Turned by hand, this valve knob admits room air to the second stage of an oil-sealed vacuum pump during wet work, at most 10 L/min however far it is opened, and shuts against 1 bar for full vacuum. It enters an aluminium casting through a 12 mm spot face sunk 1 mm; measured down from that face there are a seat 9 mm across and 0.75 mm deep holding a 7 x 1 mm O-ring, a 6.8 mm bore to 10.5 mm, an M6 thread to 18.5 mm, and a 5 mm hole to 32 mm, where a spring presses a 4 mm check ball up against the knob's end. Two turns open it, and the setting must stay put under vibration, in damp air and oil mist; the yearly need is 20,000.

Air should be metered by a hole, not by how far the user turns. A 1 mm cross hole passes about 0.785 mm² x 200 m/s = 9.4 L/min. It opens into a groove under the head, whose annulus in the 6.8 mm bore is some 25 times larger, so the hole sets the flow.

From there a 2 mm bore leads down to the tip, where its mouth is the ball's seat. Above the thread, a 4.5 mm groove holds a 1.5 mm O-ring with 1.15 mm of room. That 23% squeeze drags to hold the setting (to be tested) and keeps air from passing the ball along the thread. After two turns the ring is still in its bore.

The 11 mm head covers the 9 mm seat. The stem's 6.7 mm land ends 0.8 mm short of the casting's thread, so the head seats first.

Brass bar turns and knurls easily and does not rust; it is nickel plated.

CAD program (CadQuery, mm):

```python
"""Ballast knob."""

import cadquery as cq

KNOB_D, KNOB_H = 11, 9
KNOB_STUD = (6, 16.5)
KNOB_LAND = (6.7, 9.7)
KNOB_NECK = 4.5
KNOB_BORE = 2
KNOB_VENT = -1.8
JET_D = 1
KNOB_GROOVES = {"air groove": (-3, 0), "O-ring groove": (-8.5, -6.5), "thread relief": (-KNOB_LAND[1] - 2, -KNOB_LAND[1])}


def ring(bore, outside, low, high):
    return cq.Workplane("XY", origin=(0, 0, low)).circle(outside / 2).circle(bore / 2).extrude(high - low)


def knob_ends():
    r, (d, length), (land, land_l) = KNOB_D / 2, KNOB_STUD, KNOB_LAND
    stem = [(d / 2 - 0.7, -length), (d / 2, 0.7 - length), (d / 2, -land_l), (land / 2, -land_l), (land / 2, 0)]
    return [*stem, (r - 0.4, 0), (r, 0.4)], [(r - 0.6, KNOB_H), (r, KNOB_H - 0.6)]


def fitting(ends):
    low, high = ends
    points = [(0, low[0][1]), *low, *high[::-1], (0, high[0][1])]
    return cq.Workplane("XZ").polyline(points).close().revolve(360, (0, 0), (0, 1))


knob = fitting(knob_ends())  # the head has a diamond knurl
for low, high in KNOB_GROOVES.values():
    knob = knob.cut(ring(KNOB_NECK, KNOB_D, low, high))

# its mouth is the ball's seat
bore = cq.Workplane("XY", origin=(0, 0, KNOB_VENT + 1)).circle(KNOB_BORE / 2).extrude(-KNOB_STUD[1])
# meters the air
jet = cq.Workplane("YZ", origin=(0, 0, KNOB_VENT)).circle(JET_D / 2).extrude(KNOB_D)

result = knob.cut(bore).cut(jet)
```
